- Holds the drive end of a slide's ball screw and carries the motor bracket. Datum: x 0 at the joint with the base, +x to the motor; z 0 at the mounting face. Screw axis at z 31.
- Base: M5 screws at y ±30, z 7 and 28.5; 4 mm pins project 5 mm at y ±12, z 5.5. The screw must centre this part.
- Bearing pair: 28 mm outside, x -17 to -1. A retainer enters from -x, with four M3 screws on a 38 mm circle, 30° above and below the horizontal through the axis.
- A 17 mm collar turns from x -1 toward the motor.
- Motor bracket at x 22: spigot 37 x 3 mm; M4 screws 19.5 beside and 9.5 above and below the axis.
- Inside the base: channel 51 wide, floor z 11; cover slot 21.6 wide. A dust strip is clamped at z 53.7 by M3 screws at x -6, y ±7.
- Thrust 1,080 N; chips. 1,000 a year.

One block of 6061 is milled, bored and anodised. Outside the base it measures 22 x 80 x 54.5 mm. A boss 26.5 mm long carries the bearings inside the channel, 3.5 mm clear at each side and 2 mm above the floor.

The 28 mm seat ends at a 23 mm shoulder that takes the thrust toward the motor; the retainer and its screws take it the other way. Beyond it, a 17.5 mm bore leaves 0.25 mm round the collar, a long gap to be filled with grease against chips.

Pin holes of 4.3 mm leave 0.15 mm each way, so the screw sets the position. The bracket's recess is held within a 0.02 mm zone of the bearing seat.

Thrust acts above the upper M5 screws. Taken about the lower pair, each upper screw carries 1,080 × 24 / 21.5 / 2 = 603 N, or 42 MPa.

A rib 20.6 mm wide rises through the cover slot to carry the strip's end.

The model, in CadQuery:

```python
"""Bearing housing. Origin: on the mounting face, under the joint with the base; the boss points to -x."""

import math
import cadquery as cq

AXIS_Z = 31
PITCH = {2: 0.4, 2.5: 0.45, 3: 0.5, 4: 0.7, 5: 0.8, 8: 1.25}
CLEAR = {2.5: 2.7, 3: 3.4, 4: 4.5, 5: 5.5}
COUNTERBORE = {4: 7.5, 5: 9.5}
LEAD_IN = 0.5  # chamfer at the bearing seat, and extra depth of the bracket's recess
MOUTH = 0.3  # chamfer at the pin holes and the bracket's recess
BASE_L = 430
BASE_END = BASE_L / 2
END_HOLES = [(y, z) for y in (-30, 30) for z in (7, 28.5)]
DOWELS = [(-12, 5.5), (12, 5.5)]
DOWEL_HOLE = 5.5
DOWEL_SLIP = 4.3  # the pins hold this part loosely until its screws are tight, and leave the ball screw 0.15 each way to centre it
SHOULDER_X = 198
FIXED_D = 28
BEARING_W = 8
COLLAR_D = 17
COLLAR_X = SHOULDER_X + 2 * BEARING_W
HOUSING_T, HOUSING_W, HOUSING_Z, HOUSING_TOP, HOUSING_EDGE = 22, 80, 1, 55.5, 1.5
BOSS_W, BOSS_Z, BOSS_TOP, BOSS_R, RIB_W, RIB_R = 44, 13, 45, 3, 20.6, 6
HOUSING_BOSS_L, BEARING_SHOULDER_D = 26.5, 23
GAP_SEAL_D, GREASE_ROOM_L = COLLAR_D + 0.5, 2  # a long, grease-filled gap round the collar keeps chips from the bearings' seals
HOUSING_SCREW_SEAT, RETAINER_TAP, BRACKET_TAP = 15, 9, 10
RETAINER_PCD = 38
RETAINER_HOLES = [(RETAINER_PCD / 2 * math.cos(math.radians(a)), RETAINER_PCD / 2 * math.sin(math.radians(a))) for a in (30, 150, 210, 330)]
RETAINER_GAP = 0.5  # under its flange, so that the screws' whole pull goes through the outer rings
RETAINER_X = BASE_END - HOUSING_BOSS_L - RETAINER_GAP
BEARING_SEAT_L = COLLAR_X - RETAINER_X - RETAINER_GAP
SPIGOT_D = 37
SPIGOT_L = 3
BRACKET_HOLES = [(y, z) for y in (-19.5, 19.5) for z in (-9.5, 9.5)]
STRIP_T = 0.1
STRIP_Z = 53.7
STRIP_TAKE_UP = 1.5  # at the strip's far end; it does not shape this part
HOOK_R = 0.4
CLAMP_L = 12
CLAMP_SCREW_Y = 7
STRIP_ENDS = {-1: -BASE_END + STRIP_TAKE_UP + STRIP_T + HOOK_R, 1: BASE_END}  # of its flat part
CLAMP_X = {end: x - end * CLAMP_L / 2 for end, x in STRIP_ENDS.items()}
CLAMP_TAP = 5.5
SIDES = (-1, 1)


def across(x, way=1):
    """The plane across the travel at x, facing that way; its coordinates are (way * y, z)."""
    return cq.Plane(origin=(x, 0, 0), xDir=(0, way, 0), normal=(way, 0, 0))


def on_axis(points):
    return [(y, AXIS_Z + z) for y, z in points]


def drilled(body, plane, points, d, depth, mouth=0.0):
    """The body with a hole down from each point of the plane, with a chamfered mouth."""
    places = cq.Workplane(plane).pushPoints(points)
    body = body.cut(places.circle(d / 2).extrude(-depth))
    if mouth:
        cone = cq.Solid.makeCone(d / 2 + mouth, d / 2, mouth, dir=cq.Vector(0, 0, -1))
        body = body.cut(places.eachpoint(lambda loc: cone.moved(loc), True))
    return body


def tap_drill(d):
    return round(20 * (d - PITCH[d])) / 20


def drill_depth(d, depth):
    return depth + 1.6 * PITCH[d]


def tapped(body, plane, points, d, depth, mouth=0.0):
    """The body with a blind metric thread down from each point of the plane."""
    body = drilled(body, plane, points, d, depth, mouth)
    return drilled(body, plane, points, tap_drill(d), drill_depth(d, depth))


def boss_section():
    """The boss inside the body: its rib rises between the side covers and carries the strip's end."""
    half = [(BOSS_W / 2, BOSS_Z), (BOSS_W / 2, BOSS_TOP), (RIB_W / 2, BOSS_TOP), (RIB_W / 2, STRIP_Z)]
    points = half + [(-y, z) for y, z in reversed(half)]
    rib_foot = cq.selectors.BoxSelector((-RIB_W / 2 - 1, BOSS_TOP - 1, -1), (RIB_W / 2 + 1, BOSS_TOP + 1, 1))
    return (
        cq.Sketch()
        .polygon(points + points[:1])
        .vertices(rib_foot)
        .fillet(RIB_R)
        .reset()
        .vertices("<X or >X")
        .fillet(BOSS_R)
        .reset()
    )


def clamp_threads(end):
    """Where the strip's clamp screws enter; this part is at end 1."""
    return [(CLAMP_X[end] - end * BASE_END, side * CLAMP_SCREW_Y, STRIP_Z) for side in SIDES]


housing = (
    cq.Workplane("XY")
    .box(HOUSING_T, HOUSING_W, HOUSING_TOP - HOUSING_Z, centered=(False, True, False))
    .translate((0, 0, HOUSING_Z))
    .edges("|X")
    .chamfer(HOUSING_EDGE)
)
boss = cq.Workplane(across(0, -1)).placeSketch(boss_section()).extrude(HOUSING_BOSS_L)
housing = housing.union(boss)

axis = [(0, AXIS_Z)]
boss_end = across(-HOUSING_BOSS_L, -1)
housing = drilled(housing, boss_end, axis, FIXED_D, BEARING_SEAT_L, LEAD_IN)
housing = drilled(housing, boss_end, axis, BEARING_SHOULDER_D, BEARING_SEAT_L + GREASE_ROOM_L)
housing = drilled(housing, boss_end, axis, GAP_SEAL_D, HOUSING_BOSS_L + HOUSING_T)
housing = tapped(housing, boss_end, on_axis(RETAINER_HOLES), 3, RETAINER_TAP)

housing = drilled(housing, across(0, -1), DOWELS, DOWEL_SLIP, DOWEL_HOLE, MOUTH)

outside = across(HOUSING_T)
housing = drilled(housing, outside, axis, SPIGOT_D, SPIGOT_L + LEAD_IN, MOUTH)
housing = drilled(housing, outside, END_HOLES, CLEAR[5], HOUSING_T)
housing = drilled(housing, outside, END_HOLES, COUNTERBORE[5], HOUSING_T - HOUSING_SCREW_SEAT)
housing = tapped(housing, outside, on_axis(BRACKET_HOLES), 4, BRACKET_TAP)

housing = tapped(housing, "XY", clamp_threads(1), 3, CLAMP_TAP)

result = housing
```
